The laser scanner of our shop robot looks out through a level slot in the body, and something has to hold it at the right height above its deck. That is this part.

Heights are from the deck's upper face. The slot's floor is 53 mm up and its top edge 80 mm. The scanner has a 60 mm square base, and its window begins 50 mm above that base; all of the window's lower edge must clear the slot's floor. Four M3 threads, 8 mm deep, lie on a 44 mm square in the base. The deck, 3 mm thick, has 3.4 mm holes on the same square, and M3 x 14 screws come up through them. The scanner weighs 250 g and must stay level while the robot drives over joints. Dry, inside the body. 50 a year.

Bolted straight to the deck, the scanner would have the lowest 3 mm of its window below the slot's floor. A 5 mm packing plate lifts the window's edge to 55 mm, 2 mm clear.

A plate is better here than four loose spacers. It goes in as one piece, and it supports the whole base, so the beam stays as level as the deck. It is laser-cut from 5 mm aluminium 6061, whose rolled faces are flat enough without machining.

At 62 mm square it shows 1 mm around the scanner's base, and its corners are rounded to 5 mm. Four 3.4 mm clearance holes on the 44 mm square let the screws pass from the deck into the scanner. The thickness also suits those screws: 14 mm less 3 mm of deck and 5 mm of plate leaves 6 mm in an 8 mm thread. Nothing in the plate needs tapping.

CAD program (CadQuery, mm):

```python
"""Scanner plate."""

import cadquery as cq

CLEAR = {3: 3.4, 4: 4.5, 5: 5.5, 6: 6.6}
SCANNER_SEAT = 5
SCANNER_HOLES = 44


result = (
    cq.Workplane("XY")
    .rect(62, 62)
    .extrude(SCANNER_SEAT)
    .edges("|Z")
    .fillet(5)
    .faces(">Z")
    .workplane(origin=(0, 0, SCANNER_SEAT))
    .rarray(SCANNER_HOLES, SCANNER_HOLES, 2, 2)
    .hole(CLEAR[3])
)
```
